Design the sheet for a three-phase stepper motor's stator, stacked 145 mm long; 2.9 million sheets a year.

Inside it turns a ground rotor, 62 mm across, with 50 teeth about 1.6 mm wide. The running gap is 0.15 mm. A full step is 1.2°, and the motor holds 20 N m.

The winding is twelve equal coils, evenly spaced, each of 36 turns of wire 1.02 mm over its enamel. A 2.1 mm needle lays them from inside the bore. Slot insulation is 0.5 mm thick.

Outside, the end bells set the outline: 111 mm square, 124 mm across the chamfers, with flutes of 10.5 mm radius about four points on a 132 mm circle, on the diagonals. Four M6 screws pass on a 110 mm circle, at 30° from the flats' centrelines and every 90° on. The stack is welded along its outside, then painted, and has no housing.

Twelve coils put the poles 30° apart. That is 4 1/6 rotor pitches of 7.2°, and the odd sixth makes the 1.2° step. Each pole has four teeth, cut by grooves 2.3 mm wide and 1.5 mm deep, of which grinding the bore leaves 1.4 mm.

I stamp it in 0.5 mm M400-50A on a progressive die. The bore is ground to 62.3 mm after welding, as the 0.15 mm gap leaves no room for stacking error. It is punched at 62.1 mm, for 0.1 mm of stock a side: a bore punched at 62.3 mm has nothing to grind, and taking 0.1 mm a side off it would open the gap to 0.25 mm.

Poles are 8 mm wide with parallel sides. Their flux splits behind them, so 4 mm of iron is needed each way; beside the screw holes there is about 5.5 mm. The screws stand behind poles, not slots.

Slot mouths are 3 mm, leaving 0.45 mm on each side of the needle. Slot floors lie 47.3 mm from the axis, and their corners have a 1 mm radius for the insulation to follow. Two grooves in each flat sink the weld seams.

The part in CadQuery (millimetres):

```python
"""Stator lamination as punched, with stock in its bore for grinding the welded stack."""

from math import cos, radians, sin, sqrt, tan
import cadquery as cq

FRAME = 111
MOUNT_PCD = 132
ACROSS_CHAMFERS, FLUTE_R, EDGE_R = 124, 10.5, 2
TIE_PCD, TIE_ANGLE, TIE_HOLE = 110, 30, 6.6
SEAMS_X, SEAM_R = (-12, 17), 0.8  # grooves for the core's welds
SHEET = 0.5
POLES, POLE_TEETH, POLE_W = 12, 4, 8
HALF_POLE = 180 / POLES
SHOE_X, SLOT_BOTTOM, SLOT_MOUTH, SLOT_R = 34, 47.3, 3, 1
AIR_GAP = 0.15  # bore and rotor are ground
ROTOR_D = 62
ROTOR_TEETH = 50
STATOR_BORE = ROTOR_D + 2 * AIR_GAP  # as ground; the grooves' depth counts from here
BORE_STOCK = 0.1  # a side, left by the die for grinding
TOOTH_PITCH = 360 / ROTOR_TEETH
GROOVE_W, GROOVE_H = 2.3, 1.4  # between the teeth of rotor and stator


def lean(depth, angle):
    """How far a line that slants by angle moves aside over depth."""
    return depth * tan(radians(angle))


def polar(radius, angle):
    return radius * cos(radians(angle)), radius * sin(radians(angle))


MOUNT_HOLES = [polar(MOUNT_PCD / 2, 45 + 90 * k) for k in range(4)]
TIE_HOLES = [polar(TIE_PCD / 2, TIE_ANGLE + 90 * k) for k in range(4)]
SEAMS = [
    point
    for x in SEAMS_X
    for point in ((x, -FRAME / 2), (FRAME / 2, x), (-x, FRAME / 2), (-FRAME / 2, -x))
]


def body():
    """The body's section: a chamfered square, fluted behind each mounting hole."""
    return (
        cq.Workplane("XY")
        .box(FRAME, FRAME, SHEET, centered=(True, True, False))
        .edges("|Z")
        .chamfer(FRAME - ACROSS_CHAMFERS / sqrt(2))
        .pushPoints(MOUNT_HOLES)
        .circle(FLUTE_R)
        .cutBlind(SHEET)
        .edges("|Z")
        .fillet(EDGE_R)
    )


def about_slot(x, y):
    """A point beside a pole on X, turned so that the slot lies on X."""
    turn = radians(HALF_POLE)
    return x * cos(turn) + y * sin(turn), y * cos(turn) - x * sin(turn)


def winding_slot():
    """One slot with its mouth, on X."""
    flank = POLE_W / 2
    lip = lean(SHOE_X, HALF_POLE) - SLOT_MOUTH / 2 / cos(radians(HALF_POLE))
    root = SLOT_BOTTOM / cos(radians(HALF_POLE)) - lean(flank, HALF_POLE)
    side = [
        (ROTOR_D / 2 - 1, -SLOT_MOUTH / 2),
        about_slot(SHOE_X, lip),
        about_slot(SHOE_X, flank),
        about_slot(root, flank),
    ]
    return (
        cq.Workplane("XY")
        .polyline(side + [(u, -v) for u, v in reversed(side)])
        .close()
        .extrude(SHEET)
        .edges("|Z")
        .filter(lambda edge: abs(edge.Center().y) > SLOT_MOUTH)
        .fillet(SLOT_R)
    )


lamination = (
    body()
    .pushPoints(SEAMS)
    .circle(SEAM_R)
    .cutBlind(SHEET)
    .pushPoints(TIE_HOLES)
    .circle(TIE_HOLE / 2)
    .cutBlind(SHEET)
    .moveTo(0, 0)
    .circle(STATOR_BORE / 2 - BORE_STOCK)
    .cutBlind(SHEET)
)

slot = winding_slot()
for k in range(POLES):
    lamination = lamination.cut(slot.rotate((0, 0, 0), (0, 0, 1), HALF_POLE + k * 360 / POLES))

for k in range(1, POLE_TEETH):
    grooves = (
        cq.Workplane("XY")
        .polarArray(STATOR_BORE / 2, (k - POLE_TEETH / 2) * TOOTH_PITCH, 360, POLES)
        .rect(2 * GROOVE_H, GROOVE_W)
        .extrude(SHEET)
    )
    lamination = lamination.cut(grooves)

result = lamination
```
